In a robot's wrist, this gear turns a drive through 90° at 1 to 1. Distances run back from the point where the two axes cross. It is driven by a tube whose 30 mm end, with a 6 mm key, enters from a shoulder at 100 mm. A ball bearing of 40 mm bore carries it between 80 and 62 mm, with a 0.5 mm setting shim ahead of that. Inside the gear sits a second ball bearing, 42 mm outside, from 53 to 40 mm, for a faster shaft on the same line. The whole must pass through a 76 mm bore. It turns at 1,350 rpm in oil and carries about 70 N m at peak. The maker can't grind teeth. We need 4,000 a year.

Through a 76 mm bore I can bring a gear of 75 mm over its rim, so 24 teeth of module 3 fit, on a 72 mm pitch circle. They run at 5 m/s, slow enough for teeth that are milled, hardened and tumbled instead of ground.

The face is 11.3 mm wide along the pitch cone. At its middle, 70 N m makes 2.2 kN, and the tooth root sees about 195 MPa, which suits case-hardened 16MnCr5.

The blank is turned with a hollow shank. Its 40 mm outside carries the first bearing, and a 50 mm shoulder at 61.5 mm takes the shim that sets the mesh. The 30 mm bore for the tube opens to 42 mm at the front for the inner bearing. Journal and both bores are ground after hardening, so all three run true. But no grinding wheel can leave a sharp corner between journal and shoulder, and the shim would ride up on its radius. So a relief 2 mm wide and 0.2 mm deep runs round the journal there. It also goes 0.2 mm into the shoulder, out to 42 mm across, and its own corner gets a radius of 0.2 mm at most, so the shim lies flat even if it slips off centre. The weak spot is the broached keyway: it leaves 2.2 mm of wall under the bearing seat, only 1.95 mm at its corners and 1.75 mm under that relief, and should be tested at peak torque.

CAD program (CadQuery, mm):

```python
"""A5 pinion."""

import math
import cadquery as cq

SEATED = 0.004
SHIM = 0.5
NECK_BEARING_X = -62
TUBE_ENDS = (-365, -330, -100, -54)
A6_PINION_BACK = -40
A5_MITRE = (3, 24, 12)
BACKLASH = 0.12
KEY_DEPTH = {5: 3, 6: 3.5, 10: 5}  # in the shaft, DIN 6885
B6006 = (30, 55, 13)
B6208 = (40, 80, 18)
B6302 = (15, 42, 13)
RELIEF = (2, 0.2, 42)  # for the grinding wheel: width on the journal, depth in journal and shoulder, diameter it reaches on the shoulder; corner radius 0.2 at most


def polar(r, angle):
    return r * math.cos(math.radians(angle)), r * math.sin(math.radians(angle))


def turned(profile):
    """A profile of (radius, z) revolved about z."""
    return cq.Workplane("XZ").polyline(profile).close().revolve(360, (0, 0, 0), (0, 1, 0))


def lands(z, *steps, bore=False, edge=0.5):
    """A profile from z through lands of (diameter, end), with a lead-in chamfer on each proud edge."""
    points, way = [], -1 if bore else 1
    for k, (d, end) in enumerate(steps):
        low, high = (j in (-1, len(steps)) or way * (d - steps[j][0]) > 2 * edge for j in (k - 1, k + 1))
        points += [(d / 2 - way * edge, z), (d / 2, z + edge)] if low else [(d / 2, z)]
        points += [(d / 2, end - edge), (d / 2 - way * edge, end)] if high else [(d / 2, end)]
        z = end
    return points


def blank(shape):
    outside, inside, grooves = shape
    part = turned([*outside, *inside[::-1]])
    for d, z0, z1, mouth in grooves:
        part = part.cut(turned([(d / 2, z0), (mouth / 2, z0), (mouth / 2, z1), (d / 2, z1)]))
    return part


def keyway_top(bore, key=6):
    return bore / 2 - KEY_DEPTH[key] + min(key, 8) + 0.3


def keyway(shape, bore, key=6):
    outside = shape[0]
    z0, z1 = outside[0][1], outside[-1][1]
    return cq.Workplane("XY", origin=(0, 0, z0)).box(keyway_top(bore, key), key, z1 - z0, centered=(False, True, False))


def half_tooth(m, teeth, r):
    """Half the angle, in degrees, that a 20 degree involute tooth spans at radius r."""
    pressure = math.radians(20)
    roll = math.acos(min(m * teeth / 2 * math.cos(pressure) / r, 1))
    return math.degrees((math.pi / 2 - BACKLASH / m) / teeth + math.tan(pressure) - pressure - math.tan(roll) + roll)


def bevel_flank(gear, count):
    """Points up one flank of a mitre gear's tooth gap, on the back cone; the apex is the origin and the gap lies toward +x."""
    m, teeth, _ = gear
    slant, points = math.sqrt(0.5), []
    for k in range(count):
        h = m * (-1.25 + 2.3 * k / (count - 1))
        angle = 180 / teeth - half_tooth(m, teeth / slant, m * teeth / slant / 2 + h) / slant
        points.append(cq.Vector(*polar(m * teeth / 2 + h * slant, angle), h * slant - m * teeth / 2))
    return points


def bevel_gaps(gear):
    m, teeth, _ = gear
    flank = [p * (m * teeth / (p.x - p.z)) for p in bevel_flank(gear, 9)]
    wires = []
    for size in (0.55, 1.3):
        a, b = ([cq.Vector(p.x, side * p.y, p.z) * size for p in flank] for side in (1, -1))
        wires.append(cq.Wire.assembleEdges([
            cq.Edge.makeSpline(a),
            cq.Edge.makeLine(a[-1], b[-1]),
            cq.Edge.makeSpline(b[::-1]),
            cq.Edge.makeLine(b[0], a[0]),
        ]))
    cutter = cq.Solid.makeLoft(wires, True)
    return cq.Workplane("XY").newObject(
        [cutter.rotate(cq.Vector(0, 0, 0), cq.Vector(0, 0, 1), 360 * (k + 0.5) / teeth) for k in range(teeth)]
    )


def bevel_head(gear, back=None):
    """Profile of a mitre gear's head: back cone from that diameter, rim, face cone."""
    m, teeth, face = gear
    r, rise = m * teeth / 2, 0.9 * m * math.sqrt(0.5)
    slope, rim, front = (r + rise) / (r - rise), r + m / 2, round(r - face * math.sqrt(0.5))
    return [*([(back / 2, back / 2 - 2 * r), (rim, rim - 2 * r)] if back else []), (rim, -rim / slope), (front * slope, -front)]


# outside, inside, grooves
A5_PINION = ([*lands(TUBE_ENDS[2], (B6208[0] + SEATED, NECK_BEARING_X + SHIM), (50, -50), (56, -45))[:-2], *bevel_head(A5_MITRE, 56)],
             lands(TUBE_ENDS[2], (B6006[0], A6_PINION_BACK - B6302[2]), (B6302[1] - SEATED, bevel_head(A5_MITRE)[-1][1]), bore=True),
             [(B6208[0] + SEATED - 2 * RELIEF[1], NECK_BEARING_X + SHIM - RELIEF[0], NECK_BEARING_X + SHIM + RELIEF[1], RELIEF[2])])

pinion = blank(A5_PINION).cut(bevel_gaps(A5_MITRE)).cut(keyway(A5_PINION, B6006[0]))

result = pinion
```
